Under the carriage plate of a linear axis, something fixed has to take the belt's pull. Put zero on the plate's underside at the part's centre, with x toward the belt and z up.

The plate offers four M8 screws at x ±8.5, y ±20, reaching 14 mm down and tightened to 15 kN each, and a hole for a 6 × 20 mm dowel at zero. Ribs on the plate stand 56.1 mm apart, centred. Two M8 tension screws arrive along x at y ±10, z −9, each pulling 15 kN. They clamp a spacer, 36 wide and 14 high, against a face at x 17.5. The spacer is picked 6 to 16 mm long to set the belt's tension, so the screws' ends reach 20 to 10 mm past that face. The belt peaks at 7.6 kN toward +x. A sliding part passes underneath at z −16.4 and may bow up by 0.3 mm. Make 600 a year.

A solid block suits this: it needs threads in two directions and little else. I mill it from 6061-T6 bar, 35 × 56 × 16 mm, and anodise it.

The width fits between the ribs with 0.1 mm of play. The 16 mm height leaves 0.4 mm over the sliding part, just more than it may bow.

Both tension threads run right through the 35 mm length. The screws fill 10 to 20 mm of them, by the spacer's length. Even 10 mm has about 170 mm² of thread in shear, which at 207 MPa strips at 35 kN, against a pull of 15 kN. The spacer presses with 30 kN on 36 × 14 mm less two 9 mm holes, about 377 mm², or 80 MPa.

Four M8 threads go up through the block to the plate. With friction of 0.15, their 60 kN holds 9 kN, more than the belt's 7.6 kN. The dowel is pressed into a 5.98 mm hole at the centre, clear of the tension screws on either side. It fixes the position and backs up the friction.

CAD program (CadQuery, mm):

```python
"""Anchor block. Fixed under the plate; the tension screws pull against it. Its top is z = 0"""

import math
import cadquery as cq

DRILL_POINT = 118
LEAD_IN = 0.5  # chamfer at the mouth of every fit
DOWEL_DEEP = 11
DOWEL_PRESS = 5.98
FIX_Y = 20  # from the middle to each row of the plate's screws
ANCHOR_SCREW_X = (31, 48)
HOLDER_W = 56
TENSION_Y, TENSION_DROP = 10, 9  # the tension screws: from the middle, and under the top
ANCHOR_X = sum(ANCHOR_SCREW_X) / 2
ANCHOR_L = 35
ANCHOR_H = 16
BOTH = (-1, 1)


def turned(*points):
    """The solid that an outline of (radius, z) sweeps about z."""
    return cq.Workplane("XZ").polyline(points).close().revolve(360, (0, 0, 0), (0, 1, 0))


def point(d):
    return d / 2 / math.tan(math.radians(DRILL_POINT / 2))


def dowel_drill(d):
    return round(d - 0.2, 1)


def reamed(d, deep=DOWEL_DEEP):
    pilot = dowel_drill(d) / 2
    return turned((0, 0), (d / 2 + LEAD_IN, 0), (d / 2, -LEAD_IN), (d / 2, -deep), (pilot, -deep), (pilot, -deep - 1), (0, -deep - 1 - point(2 * pilot)))


def four(x, y):
    return [(a * x, b * y) for a in BOTH for b in BOTH]


ANCHOR_HOLES_AT = four(ANCHOR_SCREW_X[1] - ANCHOR_X, FIX_Y)

anchor = (
    cq.Workplane("XY", origin=(0, 0, -ANCHOR_H))
    .box(ANCHOR_L, HOLDER_W, ANCHOR_H, centered=(True, True, False))
    .faces(">Z")
    .workplane(origin=(0, 0, 0))
    .pushPoints(ANCHOR_HOLES_AT)
    .hole(8)
    .cut(reamed(DOWEL_PRESS))
    .faces(">X")
    .workplane(origin=(0, 0, 0))
    .pushPoints([(side * TENSION_Y, -TENSION_DROP) for side in BOTH])
    .hole(8)
)

result = anchor
```
